Please draw the pawl that locks a mechanical hand's thumb. It hangs on a 3 mm steel pin between lugs 6.6 mm apart. Coordinates are from that pin, y to the back of the hand, z to the knuckles, in mm.

The thumb's toothed hub is below. The root of the tooth gap is at y 1.7, z -20.7; the tooth is 1.5 deep, its face rises 6.7° toward the back, and it pushes up with 94 N. The root is rounded 0.45, and the gap's other side rises from it, leaning 12° toward the palm. A leaf spring on the palm side presses toward the back at y -2.5, z 7, which keeps the nose in. A release lever, also on the palm side, pushes toward the back at y -1, z -12.1 with up to 50 N, and the nose then swings about 2.7 out. Shutting the thumb must lift the pawl by itself. Used indoors, 20 a year.

Three contacts and one pin all lie in the same plane, so the pawl is a flat profile 6 mm wide. It is printed solid in PLA on its side, so that every force stays within the layers. The eye is reamed.

The shank runs down from the pin about 4.3 mm thick: 94 / (4.3 × 6) = 3.6 MPa in compression. The lever bends it harder when the loaded nose sticks: 50 × 12.1 × 8.6 / 20.7 = 251 N·mm at the lever's boss, over 6 × 4.3² / 6 = 18.5 mm³, is 14 MPa. With the compression and the thrust's slight offset that makes about 20 MPa, well under the 50 or so that PLA bears along its layers. The nose's end follows the tooth's 6.7° face, so the thrust points at the pin and load alone cannot free it. Its front is a ramp, which the next tooth pushes aside as the thumb shuts. The corner is rounded 0.45 mm to suit a rounded tooth root.

The spring and the lever both slide a little as the pawl rocks, so each meets a round boss of 1.2 mm radius. The lever's boss stands 0.6 mm proud of the shank, which keeps the contact at its set height. Round the pin the wall is at least 1.4 mm.

CAD program (CadQuery, mm):

```python
"""Thumb pawl. About its pin: the nose hangs down to the thumb's teeth, the thumb lever bears on the boss above it, and the heel on the leaf spring."""

from math import atan, cos, degrees, radians, sin
import cadquery as cq

SMALL_LEAD_IN = 0.3
PIN_SEAT_D = 3.1
TOOTH_ROOT_R = 0.45
THUMB_Y = -15.3
THUMB_Z = 99
THUMB_BAND_R = 14.6
THUMB_TOOTH_GAP = 10
THUMB_TOOTH_AT = 48
THUMB_TOOTH_DEPTH = 1.5
NOSE_GAP = 0.04
SEAT_GAP = 0.02
HEEL_R = 1.2
LUG_R = 3.1
THUMB_PAWL_Y, THUMB_PAWL_Z, THUMB_PAWL_W, THUMB_NOSE_T, THUMB_NOSE_FLAT, THUMB_HEEL_Y = -7.8, 129.5, 6, 2.2, 2.8, -10.3
THUMB_PAD_Y = -8.8
THUMB_PAD_Z = 117.4
THUMB_PAD_H = 0.6
LEAF_Z = 133.5
LEAF_W = 6


def polar(r, angle):
    return cq.Vector(r * cos(radians(angle)), r * sin(radians(angle)))


def locking_face(r, at, gap, depth, pivot):
    """The gap between two tooth tips: its bottom, where a pawl's nose sits, the slope that lays the locking face square to the thrust toward the pawl's pivot, and the way of the ramp."""
    ramp, tip = sorted((polar(r, at - gap / 2), polar(r, at + gap / 2)), key=lambda v: v.x)
    slope = degrees(atan((tip.x - depth / 2 - pivot[0]) / (pivot[1] - tip.y)))
    bottom = tip - polar(depth, slope)
    return bottom, slope, (ramp - bottom).normalized()


THUMB_NOSE, THUMB_SLOPE, THUMB_RAMP = locking_face(THUMB_BAND_R, THUMB_TOOTH_AT, THUMB_TOOTH_GAP, THUMB_TOOTH_DEPTH, (THUMB_PAWL_Y - THUMB_Y, THUMB_PAWL_Z - THUMB_Z))
THUMB_PAWL_FACE_Y = THUMB_Y + THUMB_NOSE.x + SEAT_GAP
LEAF_MID_Z = LEAF_Z + LEAF_W / 2

face, nose = THUMB_PAWL_FACE_Y - THUMB_PAWL_Y, THUMB_Z + THUMB_NOSE.y + NOSE_GAP - THUMB_PAWL_Z
heel, toe = cq.Vector(THUMB_HEEL_Y + HEEL_R - THUMB_PAWL_Y, LEAF_MID_Z - THUMB_PAWL_Z), cq.Vector(face, nose) + polar(THUMB_NOSE_T, THUMB_SLOPE)
boss = cq.Vector(THUMB_PAD_Y + HEEL_R - THUMB_PAWL_Y, THUMB_PAD_Z - THUMB_PAWL_Z)
chest, chin = boss.x - HEEL_R + THUMB_PAD_H, cq.Vector(face, nose) + THUMB_RAMP * THUMB_NOSE_FLAT
outline = [heel - polar(HEEL_R / 2, 0), (-LUG_R, 1), (-LUG_R, -2), (chest, nose / 3), (chest, chin.y + chin.x - chest), chin, (face, nose), toe,
           (toe.x, boss.y), (LUG_R, 0.5), polar(LUG_R, 45), polar(LUG_R + 0.5, 80), heel + polar(HEEL_R / 2, 0)]

side = (-THUMB_PAWL_W / 2, 0, 0)
pawl = (
    cq.Workplane("YZ", origin=side)
    .circle(PIN_SEAT_D / 2)
    .polyline(outline)
    .close()
    .extrude(THUMB_PAWL_W)
    .edges("%CIRCLE")
    .chamfer(SMALL_LEAD_IN)
    .edges("|X")
    .edges(cq.selectors.NearestToPointSelector((0, face, nose)))
    .fillet(TOOTH_ROOT_R)
)
rounds = cq.Workplane("YZ", origin=side).pushPoints([heel, boss]).circle(HEEL_R).extrude(THUMB_PAWL_W)

result = pawl.union(rounds)
```
